We need a ring that finishes the cap of a robot joint and hides its three screw wells. Datum: the cap's trim plane, tilted 10° from square to the joint axis. Angles count from its highest point, anticlockwise seen from above.

In that plane the cap has a flat ledge from radius 45 to 47 mm. From radius 45 its seat slopes inward to radius 38.6 at 6.1 mm height, then rises to the edge of the domed top at radius 38, height 8.5. Stay flush with both edges.

The wells run parallel to the joint axis, 42 mm from it, at 60, 180 and 300°. Each is 4.7 mm wide at 5 mm below the plane, opens slightly upward and is free for 13 mm down. They must be plugged against splashes. Silicone sleeves of 3 × 5 × 4 mm are in stock.

A technician lifts the ring off with a blade, for which the ledge has a notch in its outer edge at 315°: 6 mm wide, 1 mm deep and 1.2 mm inward. There is no load beyond wiping and knocks. 3,000 a year.

The ring has to look clean, plug three holes and come off without damage. At 3,000 a year a mould pays, and ABS is tough enough for knocks.

The section follows the cap's slope about 0.1 mm clear of it and is some 1.75 mm thick, so it fills the step between ledge and dome.

Three pegs hold it, so no screw shows. They stand parallel to the joint axis, not square to the tilted ring: the ring then pushes straight into the wells, and the mould can open along the pegs. Each peg is 3 mm at its tip, with taper, and carries one silicone sleeve. The 5 mm sleeve is squeezed in the 4.7 mm well, which both seals it and grips the peg. Snap hooks would hold harder, but could break when the ring is prised off.

A 1.2 mm core hole, 6.5 mm deep, leaves walls of about 0.9 mm in the pegs, so they cool more evenly with the ring.

The model, in build123d:

```python
"""Large trim. z is the joint axis; the trim plane crosses it at z = 53.5 and rises by 10 degrees toward +x, which is 0 degrees."""

import math
from build123d import *

SHOULDER_OUT = 120
GAP = 0.5  # turning gap under the band
CROWN_SLOPE = 10
RING_T = 1.5
CAP_SCREWS = (60, 180, 300)
PEG_R = 1.5
SLEEVE_L = 4
DISC_UP = 5.2
LINING_T = 0.5
WASHER_T = 0.8
READ_GAP = 1.4
MAGNET_HUB_H = 5.6
MAGNET_SHIFT = 0.8
LOW_POST = 12
HIGH_POST = 10
BOARD_T = 1.6


class Size:
    """A size of joint. Its axis is z, with the cap up and the output down; the branch runs along x.
    waist: the link's radius at shares of its length;
    wave: the bearing spring's radii, sheet, working height and newtons; clutch: the brake's disc spring, as sheet, free and fitted height and newtons;
    clip: groove radius, thickness, width and lug; seal: the shaft seal's inner radius and width; bus_hole: radius in the drive board;
    flange_pocket, plate_pocket: mean radius and width; phase: motor lead and amps at the rated torque."""

    def __init__(s, **sizes):
        vars(s).update(sizes)
        s.collar_r, s.branch_r = s.r - RING_T, s.r - s.wall - 1.2
        s.flange_top = -s.mouth - GAP
        s.flange_low = s.flange_top - s.collar
        s.gear_out = s.flange_top - 2
        s.gear_step = s.gear_out + s.spline_h
        s.gear_back = s.gear_step + s.gear_h
        s.plate_top = s.gear_back + s.plate_t
        s.seat = s.plate_top + s.rim_t
        s.front_bearing = s.gear_back + 1
        s.rotor_low = s.front_bearing + s.bearing_w + 1
        s.stack_low = s.rotor_low + 2
        s.rear_bearing = s.stack_low + s.stack + s.winding + 1.5
        s.deck = s.rear_bearing + s.bearing_w + 2
        s.encoder_board = s.deck + LOW_POST
        s.hub_top = s.encoder_board - READ_GAP
        s.tail = s.hub_top - s.tail_w
        s.drive_board = s.encoder_board + BOARD_T + HIGH_POST
        s.output_magnet = s.encoder_board + BOARD_T + READ_GAP
        s.tube_top = s.output_magnet + MAGNET_HUB_H + MAGNET_SHIFT
        s.washer = s.deck + DISC_UP - LINING_T - WASHER_T
        s.nose_r, s.can_r, s.register_r = s.shaft_r - 0.5, s.stator_r + 3, s.gear_circle - 6


LARGE = Size(
    name="Large", r=49, mouth=53.5, collar=8.5, band=4.5, step=SHOULDER_OUT, seam=61, waist=((0.5, 44),), split=34.5, trim_z=53.5, trim_r=47, crown_r=38, trim_h=8.5,
    wall=3.5, socket_r=44, coupling=(12, 3, 8), link_flange=5, lug_r=42, shelf=7,
    gear=20, gear_r=45, gear_h=19, spline_r=35, spline_h=8.5, teeth_r=25.4, gear_screws=(12, 3, 30), gear_circle=42, output_screws=(16, 3, 10), output_circle=31,
    plate_t=2.5, rim_t=3, stator_r=35, stack=10, winding=5, gap_r=25.5, rotor_r=20, bearing="6804", shaft_r=10, bearing_r=16, bearing_w=7, race=1.9,
    wave=(13.2, 15.8, 0.4, 1.6, 50), bore_r=6, tube_r=7.5, tail_bearing="6702-2Z", tail_r=10.5, tail_w=4, seal=(12, 4), bus_hole=7, bracket_post="Board post",
    hub_r=12.5, hub_flange=17.5, clutch=(0.45, 1.05, 0.6, 85), disc_teeth=3, clip=(11.95, 1.2, 3, 4.4), pin_r=30.5, posts=(14, 120, 240), post_r=34, magnet_r=22.25, board_r=42,
    sockets={"J1": (9.5, 21, 0), "J2": (21.5, 9, 0), "J3": (20.5, -7.5, -90), "J4": (23, -24, 0), "J5": (-28, -13.5, 0), "J6": (13, 6, 90), "J7": (21, 19, 0), "J8": (-2, 21, 0)},
    encoder_socket=(22, -24.5, 90), flange_pocket=(18.5, 16), plate_pocket=(27, 12),
    motor="70 x 10, bore 40, 48 V, 0.75 N m", phase=("AWG16", 7.2), rated=52, peak=107, speed=190)
UP = (Align.CENTER, Align.CENTER, Align.MIN)


def section(points):
    """Half a section, as (r, z), to revolve about z."""
    return Face(Wire.make_polygon([(r, 0, z) for r, z in points]))


def polar(r, angle, z=0):
    return (r * math.cos(math.radians(angle)), r * math.sin(math.radians(angle)), z)


def crown_place(s):
    return Pos(0, 0, s.trim_z) * Rot(0, -CROWN_SLOPE, 0)


def peg_tips(s):
    return [Pos(x, y, s.trim_z + x * math.tan(math.radians(CROWN_SLOPE)) - SLEEVE_L - 1) for x, y, _ in (polar(s.lug_r, a) for a in CAP_SCREWS)]


def trim_section(s):
    return [(s.trim_r - 1.95, 0), (s.trim_r, 0), (s.trim_r - 0.14, 0.7), (s.crown_r + 0.7, s.trim_h), (s.crown_r + 0.1, s.trim_h), (s.crown_r + 0.7, s.trim_h - 2.35)]


s = LARGE

with BuildPart() as trim:
    revolve(crown_place(s) * section(trim_section(s)), Axis(crown_place(s)))
    with Locations(*peg_tips(s)):
        Cone(PEG_R, PEG_R + 0.13, 14, align=UP)
        Cylinder(0.6, SLEEVE_L + 2.5, align=UP, mode=Mode.SUBTRACT)
    revolve(crown_place(s) * section([(0, -9), (s.r + 2, -9), (s.r + 2, 0), *trim_section(s)[1:4], (0, s.trim_h + 3)]), Axis(crown_place(s)), mode=Mode.INTERSECT)

result = trim.part
```
